- Four anchor each processor cooler from below the board, so 120,000 are needed a year.
- Datum: underside of a 2 mm steel backplate, z up. The plate's hole is 4.4 mm in diameter.
- Above the plate come 0.25 mm of film and a 1.6 mm board with a 4.0 mm hole, its top at z = 3.85.
- A screw comes from above: M3 tip 6 mm long, pointed over the last 0.8 mm, below a 4 mm neck. The neck's end must seat at z = 4.25.
- Before tightening, the tip already hangs down to z = 1.25. It must not catch there, so that the cooler can settle first. The screw then travels 3 mm.
- Pull: 40 N upward. The piece must not turn as the screw is tightened.
- Nothing may reach below z = −2.75.

At this number a cold-headed piece is cheapest, so every step leaves the die along the axis. The material is soft C10C steel, zinc-plated after tapping.

A head 7 mm wide and 1.75 mm high lies under the plate and takes the pull. A 4.5 mm knurl pressed into the 4.4 mm hole takes the torque. Above the plate the shank narrows to 3.9 mm, which passes the board's hole with 0.1 mm of play, and its top at z = 4.25 seats the screw's neck.

The M3 thread runs through, but the top 2.5 mm is opened to a plain 3.1 mm mouth. The waiting tip hangs 3 mm deep, so only its point reaches the first thread, and the cooler settles before the screw bites. Once drawn down, the tip ends level with the head's underside, with about 2.7 mm of full thread engaged. That is five turns, plenty for 40 N. The mouth's wall is 0.4 mm.

The model, in CadQuery:

```python
"""Post."""

import cadquery as cq

TIP_D = 3
PLATE_T = 2
FILM_T = 0.25
POST_HEAD = (7, 1.75)
POST_KNURL = 4.5
POST_TIP, POST_RISE = 3.9, 2  # through the board, and 0.4 proud of it
POST_STEP = (POST_KNURL - POST_TIP) / 2
POST_MOUTH = (3.1, 2.5)  # takes the waiting screw's tip, so that the cooler settles before the threads start


def turned(*points):
    """A solid of revolution about z, from (radius, height) points."""
    return cq.Workplane("XZ").polyline(points).close().revolve(360, (0, 0, 0), (0, 1, 0))


def post_profile():
    """A post as headed (radius, height), with the backplate's underside at z = 0."""
    (head_d, head_h), top = POST_HEAD, PLATE_T + FILM_T + POST_RISE
    return [(0, -head_h), (head_d / 2, -head_h), (head_d / 2, 0), (POST_KNURL / 2, 0), (POST_KNURL / 2, PLATE_T - POST_STEP),
            (POST_TIP / 2, PLATE_T), (POST_TIP / 2, top), (0, top)]


post = (
    turned(*post_profile())
    .faces(">Z").workplane()
    .cboreHole(TIP_D, POST_MOUTH[0], POST_MOUTH[1])
)

result = post
```
